A drone's payload coupling hangs under a 4 mm aluminium lattice plate, held by four screws from above. The plate is thin there and has a hole in its middle. A part on top should back it up and spread the pull of the screw heads.

Interfaces, from the coupling's axis:
- four M3 button-head screws, 14 mm long, on a 36 mm circle, at 45 degrees to the plate's sides
- threads in the coupling 8 mm deep, starting at the plate's underside
- a 14 mm hole through plate and coupling, to be kept open
- plate material reaches at least 33 mm from the axis along both centre lines; 30 mm are free above

Load: 200 N downward on the coupling. Outdoor use, 120 parts a year.

At 200 N each screw pulls with only 50 N, so this is a matter of stiffness and not of strength. A flat backing plate is enough. I cut it by laser from 3 mm 6061, the same alloy as the plate below, so the two expand alike.

Thickness is a balance with the screws. Unbonded, 3 mm on top of 4 mm adds 27/64, or about 42 %, to the bending stiffness. With 7 mm clamped, a 14 mm screw still has 7 mm of thread in the coupling and does not reach the thread's end.

The outline is a 43 mm square with 5 mm corners. It leaves about 7 mm of metal between each 3.2 mm screw hole and the nearest edges. The middle hole repeats the 14 mm opening. There are no threads or fits, so the part can be anodised all over without masking.

CAD program (OpenSCAD, mm):

```openscad
// Coupling cap.

$fn = 96;

CLEAR_3 = 3.2;
COUPLING_CIRCLE = 36;
COUPLING_WAY = 14;
COUPLING_CAP = 43;
COUPLING_CAP_T = 3;
CORNER_R = 5;

eps = 0.01;

module rounded_square(size, r) {
    offset(r) square(size - 2 * r, center = true);
}

difference() {
    linear_extrude(COUPLING_CAP_T)
        rounded_square(COUPLING_CAP, CORNER_R);

    translate([0, 0, -eps])
        cylinder(d = COUPLING_WAY, h = COUPLING_CAP_T + 2 * eps);

    for (k = [0:3])
        rotate([0, 0, 45 + 90 * k])
            translate([COUPLING_CIRCLE / 2, 0, -eps])
                cylinder(d = CLEAR_3, h = COUPLING_CAP_T + 2 * eps);
}
```
